- Carries liquid soap from the bottom of a bottle up to a hand pump.
- Datum: the bottle's inside floor, which is flat.
- The pump ends in a downward socket of 6.2 mm bore. Its mouth is 53.8 mm above the floor and its closed end 60.8 mm; a low barb stands 0.15 mm inward halfway up.
- The joint must not draw air, and the tube must not drop out when the pump is lifted for refilling.
- The lower end has to stay open even if the tube touches the floor.
- Each stroke draws 1.15 ml under light suction.
- Needed: 200,000 a year.

An even tube is an extrusion. I choose LDPE, which is soft enough for the barb to bite and, in a grade that resists stress cracking, lasts in soap. At 6.4 mm outside it is 0.2 mm tight in the socket, so it seals and holds by itself. A 0.8 mm wall leaves a 4.8 mm bore.

The top is cut square, to stand against the socket's end. The foot is cut at 30°, so that only its tip could ever touch the floor. The tube is 57 mm long on its axis and 58.8 mm to the tip, which ends 2 mm above the floor.

The slant has a price: the upper edge of the opening is about 5 mm up, and air gets in once the soap falls below it.

The part in OpenSCAD (millimetres):

```openscad
// Dip tube. Origin: the upper end.

$fn = 96;

WALL = 0.9;
OVERRUN = 1;
BASE_T = 7;
NECK_Z = 112.3;
NECK_H = 10.2;
GASKET_T = 1.5;
SQUEEZE = 0.4;
THROAT_DOWN = 14.5;
THROAT_L = 2.5;
WEB_T = 1.5;
SKIRT_L = 2.5;
BALL_D = 4;
BALL_LIFT = 1.5;
PORT_D = 2.8;
SEAT_ANGLE = 35;
SPRING_L = 27;
TUBE_D = 6.4;
TUBE_WALL = 0.8;
TUBE_SLANT = 30;
TUBE_GAP = 2;
RIM_Z = NECK_Z + NECK_H;
FLANGE_Z = RIM_Z + GASKET_T - SQUEEZE;
LIP_SPAN = WEB_T + 2 * SKIRT_L;
PISTON_Z = FLANGE_Z - THROAT_DOWN - THROAT_L - OVERRUN - LIP_SPAN / 2;  // the pump's piston, at the top of its stroke
SPRING_Z = PISTON_Z - WEB_T / 2 - SPRING_L;
FLOOR_Z = SPRING_Z - WALL;
BALL_DOWN = BALL_LIFT + BALL_D / 2;
PORT_DOWN = BALL_DOWN + BALL_D / 2 / sin(SEAT_ANGLE) - PORT_D / 2 / tan(SEAT_ANGLE);
TUBE_Z = FLOOR_Z - PORT_DOWN - WALL;
TUBE_L = TUBE_Z - BASE_T - TUBE_GAP - TUBE_D / 2 * tan(TUBE_SLANT);

module below_slant() {
    translate([0, 0, -TUBE_L])
        rotate([0, -TUBE_SLANT, 0])
            translate([-2 * TUBE_D, -2 * TUBE_D, -2 * TUBE_D])
                cube([4 * TUBE_D, 4 * TUBE_D, 2 * TUBE_D]);
}

module tube() {
    difference() {
        translate([0, 0, -(TUBE_L + TUBE_D)])
            linear_extrude(height = TUBE_L + TUBE_D)
                difference() {
                    circle(d = TUBE_D);
                    circle(r = TUBE_D / 2 - TUBE_WALL);
                }
        below_slant();
    }
}

tube();
```
